A toy drone's camera is tilted through 90°, with 4° of overrun at each end, by a gear that is also its left journal; x is measured along the tilt axis from the craft's middle. The camera's wall at x 8.45 has a 2.0 square socket right through its thickness of 1.8, an ABS saddle of 3.2 bore spans x 8.95 to 9.95, and a nylon driving wheel of module 0.5, 40 teeth to the circle and 20° pressure angle, thinned for play, runs at x 10.25 to 11.35 with its centre 16 behind, 13° below level. Up to 9 mN·m passes without grease, the surroundings leave a radius of 6.7 and end at x 11.55, and 200,000 are wanted a year.

The 16 mm centre distance and the 40-tooth wheel leave 24 teeth to the circle. Acetal slides well on the ABS saddle and against nylon without grease. Moulding puts the teeth in one half of the tool, and journal and key in the other, so there is no slide.

Only eight teeth are formed, enough for the 90° and the overrun. They reach a radius of 6.5, 0.2 inside the room. At 9 mN·m a tooth carries 9 / 6 = 1.5 N; at its tip, 1.1 above a root 0.8 thick and 1.1 wide, that is about 14 MPa, low for acetal.

The journal is 3.0 across and 1.8 long. The key is 1.95 square with a small rib on each face, 2.1 across the ribs. They crush in the 2.0 socket, so the gear sits without play and needs no screw. The key's tip is chamfered to find the hole.

CAD program (CadQuery, mm):

```python
"""Camera gear. Sector, left journal and square key with four crush ribs in one; its z is the product's x."""

from math import acos, cos, degrees, pi, radians, sin, tan
import cadquery as cq

GAP = 0.2  # seams and slides
PRESS = 0.1  # across crush ribs and flats
CRUSH_W = 0.5
JOURNAL_D = 3
CAMERA_W = 16.9
KEY = 2.0  # square drive of the gear
MODULE = 0.5
CAMERA_TEETH = 24
BACKLASH = 0.15
MESH_ANGLE = -13
TILT = 90
GEAR_X, GEAR_W = 10.25, 1.1


def polar(r, angle):
    return r * cos(radians(angle)), r * sin(radians(angle))


def sector(teeth, angles, hub):
    """Involute teeth at those angles on a sector with a round hub; 20 degree pressure angle."""
    pitch, alpha = MODULE * teeth / 2, radians(20)
    base, root, tip = pitch * cos(alpha), pitch - 1.25 * MODULE, pitch + MODULE

    def half(r):
        roll = acos(min(base / r, 1))
        return degrees((pi * MODULE / 2 - BACKLASH / 2) / (2 * pitch) + tan(alpha) - alpha - tan(roll) + roll)

    radii = [root + (tip - root) * k / 4 for k in range(5)]
    plane = cq.Workplane("XY", origin=(0, 0, GEAR_X))
    profile = plane.moveTo(0, 0)
    for angle in angles:
        rise, fall = [[polar(r, angle + s * half(r)) for r in radii] for s in (-1, 1)]
        profile = (
            profile.lineTo(*rise[0])
            .spline(rise[1:], includeCurrent=True)
            .lineTo(*fall[-1])
            .spline(fall[-2::-1], includeCurrent=True)
        )
    return profile.close().extrude(GEAR_W).union(plane.circle(hub).extrude(GEAR_W))


TEETH_USED = TILT * CAMERA_TEETH // 360 + 1

step, root = 360 / CAMERA_TEETH, CAMERA_W / 2
gear = sector(CAMERA_TEETH, [MESH_ANGLE + step * (k + 0.5) for k in range(-TEETH_USED, 1)], 2.8)
journal = cq.Workplane("XY", origin=(0, 0, root)).circle(JOURNAL_D / 2).extrude(GEAR_X - root)
key = (
    cq.Workplane("XY", origin=(0, 0, root - 2))
    .rect(KEY - PRESS / 2, KEY - PRESS / 2)
    .extrude(2)
    .faces("<Z")
    .edges()
    .chamfer(0.3)
)
rib = [((KEY + PRESS) / 2, root), ((KEY + PRESS) / 2, root - 1.2), (KEY / 2 - GAP, root - 1.7)]
ribs = (
    cq.Workplane("XZ")
    .polyline(rib + [(-x, z) for x, z in rib[::-1]])
    .close()
    .extrude(CRUSH_W / 2, both=True)
)

result = (
    gear.union(journal)
    .union(key)
    .union(ribs)
    .union(ribs.rotate((0, 0, 0), (0, 0, 1), 90))
)
```
